As the outermost moving tube of a telescopic guide column, this piece slides 640 mm out of a fixed tube with a 184 mm bore, and in turn guides a tube of 172 mm outside diameter over the same stroke. Each sliding joint uses a bought guide band, 25 × 1.5 mm, and a snap ring, 8 × 2 mm, at both the outer tube's mouth and the inner tube's head; the fixed tube's band lies 8 to 33 mm above its mouth and its ring 41 to 49 mm. It must bear 6 kN m of bending when drawn out, the lathe takes 1 m at most, and four are made a year.

There are 6 mm between the neighbours on each side. I split them into 1 mm of gap, 4 mm of wall and 1 mm of gap, so the tube is 182 mm outside and 174 mm inside.

It uses the lathe's full 1,000 mm, because length is what keeps the bands apart. The head band sits at 967 to 992 mm, so with 640 mm drawn out the two bands are still 319 mm apart, middle to middle. The head ring's groove starts at 689 mm; after 640 mm it lands on the fixed tube's ring at 49 mm.

The bore repeats the mouth grooves for the next tube and has a lead-in at the top. Band grooves are 0.55 mm deep, ring grooves 1.2 mm. That leaves 2.8 mm of wall at the head ring, where 6 kN m gives about 89 MPa.

Bands run on both the outside and the bore, with only 0.05 mm of play on each side. Drawn tube is not that true, and 182 × 4 is no stock size. So S355 tube of 193.7 × 12.5 is sawn, turned and bored to size and grooved, then ground outside and honed inside for smooth running faces.

CAD program (build123d, mm):

```python
"""Stage A."""

from build123d import *

GAP = 0.05  # a guide band's play on each side
COLUMN_D = 194
COLUMN_WALL = 5
LIFT, OVERRUN, UNDERRUN = 5000, 40, 80  # travel of the load that the column guides; room to brake and for the hoist ropes' stretch before the upper and the lower stop
STAGE_L, STAGE_WALL, STAGE_GAP = 1000, 4, 1  # as long as the lathe takes
LETTERS = "ABCDEFGH"  # the moving tubes
COLUMN_BORE = COLUMN_D - 2 * COLUMN_WALL
STAGES = [COLUMN_BORE - 2 * STAGE_GAP - 2 * k * (STAGE_WALL + STAGE_GAP) for k in range(len(LETTERS))]  # outside diameters
STAGE_RUN = (LIFT + OVERRUN + UNDERRUN) / len(STAGES)
BAND_W = 25
BAND_T = 1.5
BAND_END = 8
BAND_SEAT, BAND_Z = BAND_T - STAGE_GAP + GAP, STAGE_L - BAND_END - BAND_W
CATCH_W = 8
CATCH_SEAT = 1.2
MOUTH_CATCH = 2 * BAND_END + BAND_W
HEAD_CATCH = MOUTH_CATCH + CATCH_W + STAGE_RUN
MOUTH_GROOVES = [(BAND_END, BAND_W, BAND_SEAT), (MOUTH_CATCH, CATCH_W, CATCH_SEAT)]  # from, width, depth
HEAD_GROOVES = [(HEAD_CATCH, CATCH_W, CATCH_SEAT), (BAND_Z, BAND_W, BAND_SEAT)]


def outline(*points, mode=Mode.ADD):
    area = sum(a[0] * b[1] - b[0] * a[1] for a, b in zip(points, points[1:] + points[:1]))
    Polygon(*(points if area > 0 else points[::-1]), align=None, mode=mode)


def turned(*points):
    """Revolves a half section given as (diameter, z)."""
    with BuildPart() as piece:
        with BuildSketch(Plane.XZ):
            outline(*[(d / 2, z) for d, z in points])
        revolve(axis=Axis.Z)
    return piece.part


def grooved(d, grooves, side):
    """Upward along a tube's outside (side -1) or its bore (1)."""
    return [p for z, w, depth in grooves for p in ((d, z), (d + 2 * side * depth, z), (d + 2 * side * depth, z + w), (d, z + w))]


def guiding_bore(d):
    """Downward, from the lead-in for the next tube's band."""
    return [(d + 2, STAGE_L), (d, STAGE_L - 1), *grooved(d, MOUTH_GROOVES, 1)[::-1], (d, 0)]


k = 0

d = STAGES[k]
inside = d - 2 * STAGE_WALL

result = turned((d - 2, 0), (d, 1), *grooved(d, HEAD_GROOVES, -1), (d, STAGE_L), *(guiding_bore(inside) if d > STAGES[-1] else [(inside, STAGE_L), (inside, 0)]))
```
